Four steel jaws slide radially, 90° apart, in this front part of a pneumatic gripper; 300 are needed a year. Measured back from its front face, each jaw has a neck 9.97 mm wide and a foot 15.5 mm wide from 7.03 to 14 mm deep; its middle moves between radii 19.5 and 27.5 mm, and it carries up to 266 N in dry indoor air. The part sits on a housing spigot of 63.96 mm diameter, whose top is 18 mm deep and whose shoulder is 23 mm deep, with four M5 threads on a 53 mm circle at 45° to the jaws and a 4 mm dowel at 30° on that circle, 4 mm proud. Levers 5.9 mm thick reach into the jaws from behind, sweeping radii 16 to 31 mm, and an 8.5 mm screw head on the axis comes forward to 14 mm deep.

The slots carry sliding steel under tipping load, so I choose 7075-T6, turned, milled and hard anodised. Both crossing T-slots are cut from the front in one set-up, which keeps the four jaws in line.

The neck slot is 10 mm wide and guides the jaw with 0.03 mm play. The foot slot is 7 mm high, again 0.03 mm over the jaw, but 16.5 mm wide, so the foot never binds sideways. A relief 1 mm deep in the floor stores grease and leaves 3 mm of metal beneath.

Four windows, 7 mm wide from radius 14 to 34 mm, clear the levers. The 19 mm centre opening clears the screw head.

The 64 mm recess centres the head. It seats on the spigot's top, directly under the screws, and the rim stops 0.2 mm short of the shoulder so that only one face bears. Counterbores 5.2 mm deep sink the 5 mm screw heads.

CAD program (FreeCAD, mm):

```python
"""Guide head."""

import math

import FreeCAD as App
import Part
from FreeCAD import Vector

EDGE = 0.3  # broken edge
LEAD = 0.5  # lead-in of spigots and seats
CLEARANCE = {5: 5.5, 6: 6.6}
SCREW = 5
COUNTERBORE_D = 9.5
SCREW_ANGLE = 45
HEAD_D = 79
HEAD_L = 23
CENTRE_D = 19
NECK_W = 10
NECK_DEPTH = 7
TEE_W = 16.5
TEE_DEPTH = 14
RELIEF_W = 9.5
RELIEF_DEPTH = 15
HEAD_PCD = 53
HEAD_SCREW_SEAT = 5.2
WINDOW_W = 7  # lever windows in the slots' floor
WINDOW_R = (14, 34)
WINDOW_CORNER = 2.6
HEAD_PILOT_D = 64  # spigot of the housing in the head
HEAD_PILOT_L = 5
RIM_GAP = 0.2  # the head seats on the spigot's face, under its screws, and its rim stays clear
DOWEL_D = 4
DOWEL_L = 10
DOWEL_PRESSED = 6
DOWEL_SLIP_D = 4.1  # the pilots centre the body's sections; the dowels only clock them
DOWEL_ROOM = 1
HEAD_DOWEL_ANGLE = 30
HEAD_REAR = RIM_GAP - HEAD_L
X = Vector(1, 0, 0)
Z = Vector(0, 0, 1)


def polar(radius, angle):
    return radius * math.cos(math.radians(angle)), radius * math.sin(math.radians(angle))


def circle_of(pcd, start):
    """Four places on a pitch circle."""
    return [polar(pcd / 2, start + 90 * k) for k in range(4)]


HEAD_SCREWS = circle_of(HEAD_PCD, SCREW_ANGLE)
HEAD_DOWEL = polar(HEAD_PCD / 2, HEAD_DOWEL_ANGLE)
SLIP_HOLE_L = DOWEL_L - DOWEL_PRESSED + DOWEL_ROOM


def chamfered(corners):
    """The points of a closed half section. A corner is (diameter, z), with a third figure for its chamfer: one size, or (across, along)."""
    points = []
    for k, (d, z, *cut) in enumerate(corners):
        if not cut:
            points.append((d / 2, z))
            continue
        across, along = cut[0] if isinstance(cut[0], tuple) else cut * 2
        for d2, z2, *_ in (corners[k - 1], corners[(k + 1) % len(corners)]):
            points.append((d / 2 + math.copysign(across, d2 - d), z) if z2 == z else (d / 2, z + math.copysign(along, z2 - z)))
    return points


def polygon_face(points):
    return Part.Face(Part.makePolygon(points + points[:1]))


def half_section(corners):
    return polygon_face([Vector(x, 0, z) for x, z in chamfered(corners)])


HEAD_SECTION = [
    (CENTRE_D, 0, EDGE), (HEAD_D, 0, LEAD), (HEAD_D, HEAD_REAR, EDGE), (HEAD_PILOT_D, HEAD_REAR, LEAD),
    (HEAD_PILOT_D, HEAD_PILOT_L - HEAD_L), (CENTRE_D, HEAD_PILOT_L - HEAD_L, EDGE),
]

floor = HEAD_PILOT_L - HEAD_L
head = half_section(HEAD_SECTION).revolve(Vector(0, 0, 0), Z, 360)

# the necks' edges are broken at the face and at the shoulders
slot_side = [
    (NECK_W / 2 + EDGE, 0),
    (NECK_W / 2, -EDGE),
    (NECK_W / 2, EDGE - NECK_DEPTH),
    (NECK_W / 2 + EDGE, -NECK_DEPTH),
    (TEE_W / 2, -NECK_DEPTH),
    (TEE_W / 2, -TEE_DEPTH),
    (RELIEF_W / 2, -TEE_DEPTH),
    (RELIEF_W / 2, -RELIEF_DEPTH),
]
slot_points = slot_side + [(-y, z) for y, z in reversed(slot_side)]
slot = polygon_face([Vector(-HEAD_D, y, z) for y, z in slot_points]).extrude(X * (2 * HEAD_D))
for angle in (0, 90):  # the two crossing T-slots
    head = head.cut(slot.rotated(Vector(0, 0, 0), Z, angle))

window = Part.makeBox(
    WINDOW_R[1] - WINDOW_R[0], WINDOW_W, HEAD_L - RELIEF_DEPTH,
    Vector(WINDOW_R[0], -WINDOW_W / 2, -HEAD_L),
)
window = window.makeFillet(WINDOW_CORNER, [e for e in window.Edges if e.BoundBox.ZLength > 1])
for k in range(4):
    head = head.cut(window.rotated(Vector(0, 0, 0), Z, 90 * k))

for x, y in HEAD_SCREWS:
    head = head.cut(Part.makeCylinder(CLEARANCE[SCREW] / 2, HEAD_L, Vector(x, y, -HEAD_L)))
    head = head.cut(Part.makeCylinder(COUNTERBORE_D / 2, HEAD_SCREW_SEAT, Vector(x, y, -HEAD_SCREW_SEAT)))
    head = head.cut(Part.makeCone(COUNTERBORE_D / 2, COUNTERBORE_D / 2 + EDGE, EDGE, Vector(x, y, -EDGE)))

dowel_place = Vector(*HEAD_DOWEL, floor)
dowel_mouth = DOWEL_D / 2 + EDGE
head = head.cut(Part.makeCylinder(DOWEL_SLIP_D / 2, SLIP_HOLE_L, dowel_place))
head = head.cut(Part.makeCone(dowel_mouth, DOWEL_SLIP_D / 2, dowel_mouth - DOWEL_SLIP_D / 2, dowel_place))

result = head.removeSplitter()
Part.show(result)
```
